- Holds two gearmotors side by side in a crawler's drive bay and keeps their bevel pinions in mesh.
- Datum: midway between the shafts, in the motors' mounting plane; x towards the gears, z up.
- Motors: 32 mm diameter at y ±16.2; boss 19 × 2.5 mm; four M3 threads on a 26 mm circle at 45°.
- Pinions: 12 mm hub with a shoulder at x 13, and a set screw at x 5.5, turned from the side. Tooth force is 260 N at x 17, too much for the motors' own bearings.
- Bay: 65 mm wide, floor at z −17.5, with M3 threads at (x, y) = (17, 0) and (26, ±7). The big gears' teeth reach to x 13.7 at shaft height, and beyond x 18 the gears need everything outside y ±12.
- On top, at z 18.5, M3 studs of a circuit board at (3.5, ±16.2) and a cover's screw at (8, 0).
- Motors must lift out upwards, and the mesh must be adjustable.
- 120 a year, in dry air.

The 260 N tooth force acts 17 mm from the motor, so each pinion gets its own 12 × 21 × 5 mm bearing right behind the teeth, centred at x 10.5. Motor register and bearing seat are bored in line in one 13 mm plate: 8 mm for the boss and set screw, 5 mm for the bearing.

It is milled from 6061. A foot 23 mm wide and 3.5 mm thick runs between the big gears. Its three screws are reached from above, so plate and motors lift out together. Holes of 3.4 mm for M3 screws leave the play that sets the mesh.

A 3.5 mm hole in each side edge lets a key reach the pinion's set screw. The top edge carries three threads for board and cover.

The motor screws are sunk from the gear side. Their 6 mm counterbores leave 0.5 mm of wall to the motor's register and nick each bearing seat in four places, which I accept because the motor fixes the screw circle.

The part in CadQuery (millimetres):

```python
"""Bulkhead. Carries the motors, and a bearing behind each pinion's teeth that spares the gearhead's own.
Its foot is screwed to the bay's floor from above, so plate and motors lift out together. The holes' play sets the mesh.
The origin is the brief's datum, but here Z points towards the gears (the brief's x), X across the bay (its y) and Y up (its z).
MOTOR_X and AXLE_Z are the datum's place in the crawler."""

import math
import cadquery as cq

SIDES = (-1, 1)  # left, right
LEAD_IN = 0.5
PRESS = 0.02
PITCH = {1.6: 0.35, 2: 0.4, 3: 0.5, 4: 0.7, 5: 0.8, 6: 1, 10: 1, 12: 1.5, 16: 1.5}  # ISO metric; fine from M10
CLEARANCE = {1.6: 1.8, 2: 2.4, 3: 3.4, 4: 4.5, 5: 5.5, 6: 6.6}
COUNTERBORE = {2: 4.4, 3: 6}  # for ISO 4762 heads; the M3 one is narrow, as it stands beside a motor's seat
WHEEL_R = 60
AXLE_DROP = 0.5  # the motor shafts lie higher over the ground than a wheel's radius by this much
AXLE_Z = WHEEL_R + AXLE_DROP
BEARING_6801 = (12, 21, 5, 14.9)
MOTOR_Y = 16.2
MOTOR_X = 135
MOTOR_PCD = 26
MOTOR_BOSS = 19
PINION_SCREW_X = 140.5
BULKHEAD_T, BULKHEAD_FOOT, BULKHEAD_FOOT_T, BULKHEAD_FOOT_Y, MOTOR_SCREW_SEAT = 13, 31, 3.5, 11.5, 4.5
BULKHEAD_SCREWS = [(152, 0), *[(161, s * 7) for s in SIDES]]
GEAR_GUARD_SCREW_X = 143
BAY_Y = 32.5
BAY_FLOOR = 43
LEDGE_Z = 79
BOARD_SCREWS = [(x, s * MOTOR_Y) for x in (12.5, MOTOR_X + 3.5) for s in SIDES]


def tapped(thread, depth):
    """The solid that a tapped hole takes away, from the origin down along Y."""
    r, pilot_r = thread / 2, (thread - PITCH[thread]) / 2
    deep = depth + 1.6 * PITCH[thread]
    tip = deep + pilot_r / math.tan(math.radians(59))
    return (
        cq.Workplane("XY")
        .polyline([(0, 0), (r, 0), (r, -depth), (pilot_r, -depth), (pilot_r, -deep), (0, -tip)])
        .close()
        .revolve(360, (0, 0, 0), (0, 1, 0))
    )


def polar(radius, degrees):
    return radius * math.cos(math.radians(degrees)), radius * math.sin(math.radians(degrees))


MOTOR_SCREWS = [polar(MOTOR_PCD / 2, a) for a in (45, 135, 225, 315)]
BULKHEAD_Y, BULKHEAD_BOTTOM = BAY_Y - 0.1, BAY_FLOOR - AXLE_Z

base = cq.Workplane("XY", origin=(0, BULKHEAD_BOTTOM, 0))
plate = (
    base.box(2 * BULKHEAD_Y, LEDGE_Z - BAY_FLOOR, BULKHEAD_T, centered=(True, False, False))
    .edges("|Z and <Y")
    .chamfer(LEAD_IN)
)
# It lies between the bevel wheels.
foot = cq.Workplane("XY", origin=(0, BULKHEAD_BOTTOM, 0)).box(
    2 * BULKHEAD_FOOT_Y, BULKHEAD_FOOT_T, BULKHEAD_FOOT, centered=(True, False, False)
)

# bearing seats, motor bosses and motor screws
motors = [(s * MOTOR_Y, 0) for s in SIDES]
bulkhead = (
    plate.union(foot)
    .copyWorkplane(cq.Workplane("XY", origin=(0, 0, BULKHEAD_T)))
    .pushPoints(motors)
    .cskHole(BEARING_6801[1] - PRESS, BEARING_6801[1] + 0.6, 90, depth=BEARING_6801[2])
    .pushPoints(motors)
    .hole(MOTOR_BOSS + 0.02)
    .pushPoints([(s * MOTOR_Y + x, y) for s in SIDES for x, y in MOTOR_SCREWS])
    .cboreHole(CLEARANCE[3], COUNTERBORE[3], BULKHEAD_T - MOTOR_SCREW_SEAT)
)

# for the pinions' set screws
for s in SIDES:
    bulkhead = bulkhead.cut(
        cq.Workplane("YZ", origin=(s * BULKHEAD_Y, 0, PINION_SCREW_X - MOTOR_X))
        .circle(3.5 / 2)
        .extrude(-s * (BULKHEAD_Y - MOTOR_Y - MOTOR_BOSS / 2 + 0.5))
    )

# foot screws
bulkhead = bulkhead.cut(
    cq.Workplane("XZ", origin=(0, BULKHEAD_BOTTOM, 0))
    .pushPoints([(y, x - MOTOR_X) for x, y in BULKHEAD_SCREWS])
    .circle(CLEARANCE[3] / 2)
    .extrude(-BULKHEAD_FOOT_T)
)

# board and gear guard screws
for x, y in (*BOARD_SCREWS[2:], (GEAR_GUARD_SCREW_X, 0)):
    bulkhead = bulkhead.cut(tapped(3, 6.8).translate((y, LEDGE_Z - AXLE_Z, x - MOTOR_X)))

result = bulkhead
```
